A toy quadcopter's battery lies in a bay under its belly, and this part closes the bay. Datum: the bay's mouth, under the craft's centre; y runs forward.

1. The bay is 28.2 mm wide, runs from y = -25 to 28 and is 10 mm deep.
2. At each end a ledge 1.2 mm thick lies at the mouth, with a recess 2 mm deep above it: 7.6 mm wide in front, 11.6 mm behind.
3. The battery, 25 x 37 x 8 mm and 14 g, rests on this part from y = -12 to 25, pressed down by foam.
4. A joined plug pair, 3.4 mm high, lies from y = -19.7 to -13.5 and must not press on the battery.
5. Ten grams may hang below. A hard landing multiplies both weights by ten, to 2.4 N.
6. A customer opens it often, by hand. Need: 100,000 a year.

Frequent opening without a tool calls for a hook at one end and a spring at the other, moulded in one piece of ABS.

The lid is 1 mm thick and laps the bay's edge by 1.2 mm. In front, a tongue 7 mm wide reaches over the ledge. Behind, a U-shaped latch 11 mm wide and 0.9 mm thick folds up into the bay. The fold gives a long spring in a short space, and at 9.3 mm high it still clears the 10 mm roof. Its barb catches the rear ledge by about 0.7 mm; I estimate 2.5 N on the finger tab to free it, to be tested.

Notches in the lid under the tongue and beside the latch let the tool reach their hidden faces, so it needs no slides.

Two ribs, 42 mm long and 2 mm high, stiffen the lid, centre it in the bay and flank the cell. A cross fence 3.4 mm high stands in the gap between battery and plugs.

The model, in build123d:

```python
"""Battery door. Its origin is in the bay's mouth, under the craft's centre."""

import math
from build123d import *

DRAFT = 0.75
LEAD_IN = 0.3
SLIP = 0.1  # play between the door and the bay, at the ledges and beside the ribs
BAY_W, BAY_Y, BAY_ROOF, BAY_MOUTH, BAY_R = 28.2, (-25, 28), -3.9, -13.9, 1.5
SILL = 1.2
DOOR_T, DOOR_LAP, DOOR_GAP = 1, 1.2, 0.15
TONGUE_W, TONGUE_L = 7, 1.8
LATCH_W, LATCH_T, LATCH_SPAN, LATCH_LEAN, LATCH_BEND_Z, LATCH_TAB = 11, 0.9, 3.9, 0.3, 7.6, 2.6
LATCH_BARB, LATCH_RAMP = 1, 2.6  # it catches by 0.7, and lets go at about 2.5 N on the tab with 0.8 % strain
DOOR_RIB_T, DOOR_RIB_L, DOOR_RIB_H, FENCE_L = 0.9, 42, 2, 14
CELL_L = 37
CELL_Y = 6.5
CELL_PLAY = 0.3
BT_W = 3.4
SLOPE = math.tan(math.radians(DRAFT))
LATCH_Y = BAY_Y[0] + DOOR_GAP + LATCH_SPAN / 2
ON_FLOOR = (Align.CENTER, Align.CENTER, Align.MIN)


def latch_sides():
    """The drafted slab between the latch's two side faces."""
    with BuildPart() as slab:
        with BuildSketch(Plane.XY.offset(-LATCH_TAB)):
            with Locations((0, LATCH_Y)):
                Rectangle(LATCH_W, 3 * LATCH_SPAN)
        extrude(amount=LATCH_TAB + BAY_ROOF - BAY_MOUTH, taper=DRAFT)
    return slab.part


length, middle, front = BAY_Y[1] - BAY_Y[0], sum(BAY_Y) / 2, BAY_Y[1] - DOOR_GAP
ledge, outer, inner, sides = SILL + SLIP, LATCH_SPAN / 2, LATCH_SPAN / 2 - LATCH_T, latch_sides()
with BuildPart() as latch:
    with BuildSketch(Plane.YZ.shift_origin((0, LATCH_Y, 0))):
        with BuildLine():
            over, under, tip = outer - LATCH_LEAN, inner - LATCH_LEAN, SLOPE * (LATCH_TAB + ledge)
            Polyline((over, LATCH_BEND_Z), (outer, 0), (outer, -DOOR_T), (inner, -DOOR_T), (inner, 0), (under, LATCH_BEND_Z))
            ThreePointArc((under, LATCH_BEND_Z), (0, LATCH_BEND_Z + under), (-under, LATCH_BEND_Z))
            Polyline((-under, LATCH_BEND_Z), (-inner, ledge), (-inner - tip, -LATCH_TAB), (tip - outer, -LATCH_TAB), (-outer, ledge), (-outer - LATCH_BARB, ledge),
                     (-outer - LATCH_BARB, ledge + 0.5), (SLIP - outer, ledge + LATCH_RAMP), (-over, LATCH_BEND_Z))
            ThreePointArc((-over, LATCH_BEND_Z), (0, LATCH_BEND_Z + over), (over, LATCH_BEND_Z))
        make_face()
    extrude(amount=LATCH_W, both=True)
    add(sides, mode=Mode.INTERSECT)
with BuildPart() as door:
    with BuildSketch():
        with Locations((0, middle)):
            RectangleRounded(BAY_W + 2 * DOOR_LAP, length + 2 * DOOR_LAP, BAY_R + DOOR_LAP)
        with Locations((0, front)):  # the tongue is moulded through this notch
            Rectangle(TONGUE_W + 1, 2 * DOOR_LAP, align=(Align.CENTER, Align.MIN), mode=Mode.SUBTRACT)
        with Locations((0, LATCH_Y + inner)):  # the latch springs in this one
            Rectangle(LATCH_W + 2, 2 * LATCH_SPAN, align=(Align.CENTER, Align.MAX), mode=Mode.SUBTRACT)
    extrude(amount=-DOOR_T)
    add(latch.part)
    with BuildSketch(Plane.YZ):  # tongue
        under, over = SILL + 2 * SLIP, SILL + 2 * SLIP + DOOR_T
        Polygon((front - DOOR_T, 0), (front, 0), (front, under), (front + TONGUE_L - LEAD_IN, under), (front + TONGUE_L, under + LEAD_IN), (front + TONGUE_L, over),
                (front - DOOR_T / 2, over), (front - DOOR_T, over - DOOR_T / 2), align=None)
    extrude(amount=TONGUE_W / 2, both=True)
    with Locations(*[(side * ((BAY_W - DOOR_RIB_T) / 2 - SLIP), middle, 0) for side in (1, -1)]):  # ribs that stiffen and centre it, and flank the cell
        Box(DOOR_RIB_T, DOOR_RIB_L, DOOR_RIB_H, align=ON_FLOOR)
    with Locations((0, CELL_Y - CELL_L / 2 - CELL_PLAY - DOOR_RIB_T / 2, 0)):  # fence between the cell and its plugs
        Box(FENCE_L, DOOR_RIB_T, BT_W, align=ON_FLOOR)

result = door.part
```
